- Job: top and front skin of a bench instrument, carrying its touch screen and framing the sample deck.
- Datum: mid-plane, front face, seam with the bottom tray.
- Side panels meet it 109 either side of the middle. Their 3.5 mm screws run sideways at (back/up) 20/45, 120/103, 205/128 and 295/128.
- Profile shared with the panels: 45 up at the front, then 30 degrees to 138 up, then level to 328 back. A steel back wall closes the rear.
- Screen, centred on the slope: glass 130 x 100, screw holes at ±72, ±48, its board 12 behind the surface. A 210 x 161 x 0.5 film covers it flush.
- Deck: 178 x 150, from 172.5 back, flush with the top. Its rim lies 5.67 lower and carries a 4 mm sponge gasket, to be squeezed by a third.
- Two films, 17 x 150 x 0.5, lie flush beside the deck.
- The lid's steel hinge plate is screwed down on the deck and laps the middle 59 of the cover's rear edge.
- The case holds a 230 V power supply, so its plastic must be flame class V-0.
- 3,000 a year.

The gasket settles the thickness. Squeezed by a third, 4 mm of sponge leaves 2.67 mm, and 5.67 - 2.67 = 3 mm for the skin. That also leaves 2.5 mm under the 0.5 mm recesses for the films.

I injection mould it in a V-0 grade of PC-ABS with the mould opening square to the slope. The screen opening, its recess and the four screen bosses, 9 mm long, then lie in the draw. The deck's opening is cut 30 degrees to the draw, and its front and rear edges release to opposite mould halves.

The deck opening is 179 x 151 mm, which leaves 0.5 mm all round. There is no rear wall, because the steel one stands there. Only 5 mm of skin is left behind the deck, too slender to squeeze the gasket over 179 mm by itself. The hinge plate holds down its middle and leaves 60 mm free on each side. With 2400 MPa and 7.1 mm^4 for the rounded strip, sponge that pushes with 0.2 N/mm lifts it there by 0.2 x 60^4 / (384 x 2400 x 7.1) = 0.4 mm, so 0.9 of the 1.33 mm squeeze remains.

Eight lugs, 2.7 mm thick with 3.9 mm holes, hang inside the side edges, so the panel screws are hidden. Slides form the side edges and the lug holes.

The part in build123d (millimetres):

```python
"""Top cover, in the frame of the slope: origin in the middle of its surface, Y up the slope and Z square to it.

The profile, deck and lugs are first laid out upright, from an origin 165 behind the front face and 53 below the seam.
"""

import math
from build123d import *

sin, cos, tan = (lambda a, f=f: f(math.radians(a)) for f in (math.sin, math.cos, math.tan))
SIDES = (-1, 1)


def pairs(x, *others):
    """Places left and right of the middle."""
    return [(s * x, other) for other in others for s in SIDES]


GAP = 0.3
BOSS = 6.4
PILOT = 2.3
BIG_CLEAR = 3.9
WIDTH, FRONT, BACK, TOP, EDGE_R = 256, -165, 163, 191, 3
SEAM = 53
CREST, SLOPE = -4, 30
BROW = TOP - (CREST - FRONT) * tan(SLOPE)
COVER_X, COVER_T = 109, 3
SLOPE_PLANE = Plane((0, (FRONT + CREST) / 2, (BROW + TOP) / 2), (1, 0, 0), (0, -sin(SLOPE), cos(SLOPE)))
FASCIA = (210, 161)
FILM = 0.5
DECK_X, DECK_FRONT, DECK_BACK, STRIP_W = 89.5, 7, 158, 17
DECK, DECK_Y = (2 * DECK_X, DECK_BACK - DECK_FRONT), (DECK_FRONT + DECK_BACK) / 2
LCD, LCD_BACK, DISPLAY_HOLES = (130, 100), 12, pairs(72, -48, 48)
LUG_DEPTH, LUG_T = 10, 2.7  # the side panels are screwed to lugs on the cover
LUGS = [(y, TOP - LUG_DEPTH) for y in (40, 130)] + [(y, BROW + (y - FRONT) * tan(SLOPE) - LUG_DEPTH / cos(SLOPE)) for y in (-145, -45)]


def peg(d, h, draft=0.5):
    """A drafted boss or core pin, d across at its root on z = 0; a negative h hangs it."""
    return Solid.make_cone(d / 2, d / 2 - abs(h) * tan(draft), abs(h), Plane((0, 0, 0), z_dir=(0, 0, h)))


def slab(length, width, h, r=0, draft=0):
    """A block with its root on z = 0; a negative h hangs it."""
    with BuildPart() as block:
        with BuildSketch():
            RectangleRounded(length, width, r) if r else Rectangle(length, width)
        extrude(amount=abs(h), taper=draft)
    return block.part if h > 0 else block.part.mirror(Plane.XY)


def grown(size, by):
    return size[0] + 2 * by, size[1] + 2 * by


def skyline(inset=0):
    """The upper housing from the side; it runs on below the seam."""
    with BuildSketch() as side:
        Polygon((FRONT + inset, inset - 10), (BACK - inset, inset - 10), (BACK - inset, TOP - inset), (CREST + inset * tan(SLOPE / 2), TOP - inset),
                (FRONT + inset, BROW - inset * tan(45 - SLOPE / 2)), align=None)
        fillet([v for v in side.vertices() if v.Y > SEAM], EDGE_R + 1.5 - inset)
    return side.sketch


def cover_body(inset=0):
    """In the frame of the slope, along whose normal the mould opens."""
    with BuildPart() as body:
        extrude(Plane.YZ * skyline(inset), COVER_X, both=True)
    return on_slope(body.part)


def on_slope(shape):
    return SLOPE_PLANE.location.inverse() * shape


def cover_recesses():
    """Seats of the fascia and the deck strips."""
    with BuildPart() as seats:
        add(slab(*grown(FASCIA, GAP / 2), -FILM, 5))
        for place in STRIPS:
            extrude(on_slope(place * strip_outline(GAP)), 1, dir=(0, 0, 1))
    return seats.part


LUG_PLACES = [on_slope(Pos(s * COVER_X, y, z)).position for s in SIDES for y, z in LUGS]
STRIPS = [Location((s * (DECK_X + STRIP_W / 2), DECK_Y, TOP - FILM), (0, 0, 90 - 90 * s)) for s in SIDES]


def strip_outline(more=0):
    with BuildSketch() as strip:
        Rectangle(STRIP_W + 2 * more, DECK_BACK - DECK_FRONT - 1 + 3 * more)
        fillet(strip.vertices().group_by(Axis.X)[-1], 4)
    return strip.sketch


with BuildPart() as lugs:
    with Locations(*[place + Vector(0, 0, 17) for place in LUG_PLACES]):
        add(slab(2 * (LUG_T + 17 * tan(0.5)), 14, -22.5, draft=0.5))
    add(cover_body(1), mode=Mode.INTERSECT)
    with Locations(*[Location(place, (0, 90, 0)) for place in LUG_PLACES]):
        Hole(BIG_CLEAR / 2, 5)
with BuildPart() as cover:
    add(cover_body())
    add(cover_body(COVER_T), mode=Mode.SUBTRACT)
    add(on_slope(Pos(0, BACK, TOP - COVER_T) * slab(WIDTH, 40, -TOP)), mode=Mode.SUBTRACT)
    split(bisect_by=Plane(on_slope(Pos(0, 0, SEAM))))
    add(on_slope(Pos(0, DECK_Y, TOP + 1) * slab(*DECK, -10)), mode=Mode.SUBTRACT)
    add([cover_recesses(), slab(*grown(LCD, GAP), -10)], mode=Mode.SUBTRACT)
    with Locations(*[(x, y, -COVER_T) for x, y in DISPLAY_HOLES]):
        add(peg(BOSS, COVER_T - LCD_BACK))
    with Locations(*[(x, y, -LCD_BACK) for x, y in DISPLAY_HOLES]):
        add(peg(PILOT, LCD_BACK - COVER_T), mode=Mode.SUBTRACT)
    add(lugs.part)

result = cover.part
```
